This half-shaft holds a breaker's closing latch, and so its charged spring, until it is turned by up to 13.5°. It turns in 10 mm holes through two frames, 25 to 28 mm either side of the middle plane, and goes in from the right; the latch stands 30.2 to 35.2 mm to the left, pivots 13 mm behind and 38 mm below the shaft's axis, and presses its tip, at 39.9 mm radius, on the shaft with an estimated 60 N. Between the frames, a lever that turns the shaft has its back 3.5 mm ahead of the axis, from 7.7 mm left to 11.2 mm right; a loose paddle with a bore of at least 10.05 mm turns on the shaft from 11.6 to 24.5 mm right; and the trip paddle, 9.3 to 23.7 mm left, comes to rest against the shaft with its back also 3.5 mm ahead of the axis; 4,000 a year.

At the latch the shaft is cut away to its axis, so a small turn takes the support from under the latch's tip. The flat stands 14° aslant to the tip's path and lets go after about 7.6° of the 13.5° available. The cut runs 0.6 mm past the latch on one side and out through the shaft's end on the other.

In the frames the shaft is 9.9 mm round. As the latch stands outside them, they carry 67 and 7 N, and friction stays small: 74 N x 0.15 x 4.95 mm = 55 N mm.

A flat 3.5 mm from the axis seats the lever, with two M3 threads 8 mm apart. A neck 7 mm across gives the trip paddle its stop at the same distance, and stays in place as the shaft turns.

Only the head, 13 mm across, is larger than the holes, so the shaft slides in from the right; a clip outside the left frame holds it. I turn it from 16MnCr5 and case-harden only the notched end, its round as well as its flat: the latch's tip rubs on the round, 0.65 mm from the flat's edge. The threads stay tough.

The part in build123d (millimetres):

```python
"""Closing shaft. z runs along its axis to the right, from the middle plane between the frames; x runs to the rear and y up.
LATCH_PIN and CLOSING_SHAFT are places in the breaker, to the rear and up; only the way from one to the other counts here."""

from math import atan2, degrees
from build123d import *

CUT, ADD = Mode.SUBTRACT, Mode.ADD


def heading(v):
    return degrees(atan2(v.Y, v.X))


FRAME_X = 25
FRAME_T = 3
FRAME_OUT = FRAME_X + FRAME_T
LEVER_T = 5
OUTER_X = 30.2  # the closing latch's near face, outside the left frame
LATCH_PIN = Vector(32, 150)
CLOSING_SHAFT = Vector(19, 188)
HALF_SHAFT_D = 9.9
NECK_R = 3.5
PADDLE_SCREWS, PADDLE_SEATS, NECKS = {-1: (-13, -20), 1: (-4, 4)}, {-1: (-24, -9), 1: (-8, 11.4)}, {-1: (4, FRAME_X - 0.1), 1: (-24, -9)}  # by hand: 1 is this shaft, -1 the trip shaft, another part
LATCH_NOTCHES = {-1: (-3, 3), 1: (-39, -OUTER_X + 0.6)}  # by hand, as above
NOTCH_R = 0.5  # against cracks in the quench
BITE = 14  # degrees that a half-shaft's flat stands aslant its latch; it lets go after half of them


def outline(*corners):
    """A face through corners (x, y); a corner (x, y, r) is rounded."""
    corners = [(c.X, c.Y) if isinstance(c, Vector) else c for c in corners]
    if sum(a[0] * b[1] - a[1] * b[0] for a, b in zip(corners, corners[1:] + corners[:1])) < 0:
        corners.reverse()
    with BuildSketch() as sketch:
        Polygon(*[c[:2] for c in corners], align=None)
        for x, y, r in (c for c in corners if len(c) == 3 and c[2]):
            fillet(sketch.vertices().sort_by_distance((x, y, 0))[0], r)
    return sketch.face()


def oblong(x0, x1, y0, y1, r=0):
    return outline((x0, y0, r), (x1, y0, r), (x1, y1, r), (x0, y1, r))


def disc(at, d):
    return Pos(Vector(at)) * Face(Wire.make_circle(d / 2))


def prism(plane, faces, depth, draft=0, mode=ADD):
    """In a part: extrudes faces from a plane; with draft they narrow on the way."""
    faces = [plane * f for f in (faces if isinstance(faces, list) else faces.faces())]
    way = plane.z_dir * (1 if depth > 0 else -1)
    return extrude([f if f.normal_at().dot(way) > 0 else -f for f in faces], abs(depth), taper=draft, mode=mode)


def along_x(faces, x0, x1, draft=0, mode=ADD):
    """Faces in (y, z)."""
    return prism(Plane.YZ.offset(x0), faces, x1 - x0, draft, mode)


def along_y(faces, y0, y1, draft=0, mode=ADD):
    """Faces in (x, z)."""
    return prism(Plane.XZ.offset(-y0), faces, y0 - y1, draft, mode)


def along_z(faces, z0, z1, draft=0, mode=ADD):
    """Faces in (x, y)."""
    return prism(Plane.XY.offset(z0), faces, z1 - z0, draft, mode)


def spun(*corners, mode=ADD):
    """In a part: revolves the half section (radius, z) about z."""
    return revolve(Plane.XZ * outline(*corners), Axis.Z, mode=mode)


def stepped(start, *steps, bore=0, edge=0.4):
    """In a part: a turned bar along z from start, in steps (diameter, end), with both ends chamfered."""
    ends = [start] + [z for _, z in steps]
    rim = [(d / 2, z) for (d, _), a, b in zip(steps, ends, ends[1:]) for z in (a, b)]
    (r0, z0), (r1, z1) = rim[0], rim[-1]
    return spun((bore / 2, z0), (r0 - edge, z0), (r0, z0 + edge), *rim[1:-1], (r1, z1 - edge), (r1 - edge, z1), (bore / 2, z1))


def half_shaft_flats(at, hand):
    """In a part: a half-shaft is cut to its middle where the latch passes; a flat takes the lever, with two threads for its screws."""
    notch = along_y(oblong(-8, 0, *LATCH_NOTCHES[hand], NOTCH_R), -8, 8, mode=Mode.PRIVATE)
    add(Rot(Z=heading(at - LATCH_PIN) - BITE) * notch, mode=CUT)
    along_z(oblong(-hand * NECK_R, -hand * 8, -8, 8), *PADDLE_SEATS[hand], mode=CUT)
    along_x([disc((0, x), 3) for x in PADDLE_SCREWS[hand]], -6, 6, mode=CUT)


start, end = NECKS[1]
with BuildPart() as shaft:
    stepped(-OUTER_X - LEVER_T - 1, (HALF_SHAFT_D, -FRAME_OUT - 1.2), (8, -FRAME_OUT - 0.1), (HALF_SHAFT_D, start), (2 * NECK_R, end), (HALF_SHAFT_D, FRAME_OUT + 0.1), (13, FRAME_OUT + 1.6))
    half_shaft_flats(CLOSING_SHAFT, 1)

result = shaft.part
```
